A 100 W servo turns a robot's forearm through a pair of spur gears and a 50:1 reducer; wanted is the larger gear, on the reducer's hollow input. Its mate has 27 teeth of module 1, 7.4 mm wide, at 32.5 mm centres, and the shaft is 25 mm across with a 2 × 2 × 8 key, a 28 mm shoulder at one end and a circlip at the other, 8.5 mm apart. The gear runs in grease in a closed room of 41 mm bore at up to 4,600 rpm, reversing constantly, with 1.11 N m at peak on the motor's shaft, and play between the teeth still shows at the welding wire, though the reducer divides it by 50; 800 are made yearly.

Centres of 32.5 mm at module 1 make 65 teeth in all, so this gear has 38 and steps the motor down by 1.41. Its tip circle of 40 mm clears the room by 0.5 mm all round.

Peak torque is 1.11 × 38 / 27 = 1.56 N m, or 82 N at the pitch circle. Over a 7 mm face that bends a tooth with about 82 / (7 × 1 × 0.38) = 31 MPa. Strength is no issue; wear is, at 9 m/s and with constant reversing. Hence 16MnCr5, hobbed, broached for the key, case-hardened, and ground in the bore to 25.01 mm so that the teeth run true.

Teeth are thinned by only 0.08 mm for play. A 33 mm hub, 1.5 mm long, fills the rest of the 8.5 mm up to the shoulder; it is smaller than the 35.5 mm root circle, so the hob passes over it.

CAD program (CadQuery, mm):

```python
"""Roll wheel. z = 0 is the face that the motor is screwed to; the wheel reaches from the circlip at z = 13.5 to the shaft's shoulder at z = 22."""

import math
import cadquery as cq

FAR = 700


def polar(r, angle):
    return r * math.cos(math.radians(angle)), r * math.sin(math.radians(angle))


SHAFT = 25
KEY_W = 2
KEY_WAY = 1
MODULE = 1
WHEEL_TEETH = 38
BACKLASH = 0.08
START, RIM_TOP, TOP = 13.5, 20.5, 22
RIM_D = MODULE * (WHEEL_TEETH + 2)
HUB_D = 33
BORE = SHAFT + 0.01
EDGE = 0.3


def half_tooth(r, teeth, backlash):
    """Half the angle that an involute tooth fills at radius r, in degrees."""
    involute = lambda a: math.tan(a) - a
    pressure, pitch_r = math.radians(20), MODULE * teeth / 2
    return math.degrees((math.pi * MODULE / 2 - backlash) / (2 * pitch_r) + involute(pressure) - involute(math.acos(min(pitch_r * math.cos(pressure) / r, 1))))


teeth = WHEEL_TEETH

radii = [MODULE * (teeth / 2 + h) for h in (-1.25, -0.7, -0.1, 0.5, 1.1)]
flanks = [[polar(r, side * (180 / teeth - half_tooth(r, teeth, BACKLASH))) for r in radii] for side in (1, -1)]
gap = (
    cq.Workplane("XY", origin=(0, 0, START))
    .moveTo(*flanks[0][0])
    .spline(flanks[0])
    .lineTo(*flanks[1][-1])
    .spline(flanks[1][::-1])
    .close()
    .extrude(TOP - START)
    .val()
)
gaps = cq.Workplane("XY").polarArray(0, 180 / teeth, 360, teeth).eachpoint(lambda loc: gap.moved(loc))

keyway = cq.Workplane("XY").box(BORE / 2 + KEY_WAY, KEY_W, 2 * FAR, centered=(False, True, True))

blank = (
    cq.Workplane("XY", origin=(0, 0, START))
    .circle(RIM_D / 2)
    .extrude(RIM_TOP - START)
    .edges("%CIRCLE")
    .chamfer(EDGE)
    .faces(">Z")
    .workplane()
    .circle(HUB_D / 2)
    .extrude(TOP - RIM_TOP)
    .faces(">Z")
    .edges()
    .chamfer(EDGE)
    .faces(">Z")
    .workplane()
    .hole(BORE)
    .edges("%CIRCLE")
    .edges(cq.selectors.RadiusNthSelector(0))
    .chamfer(EDGE)
)

result = blank.cut(gaps).cut(keyway)
```
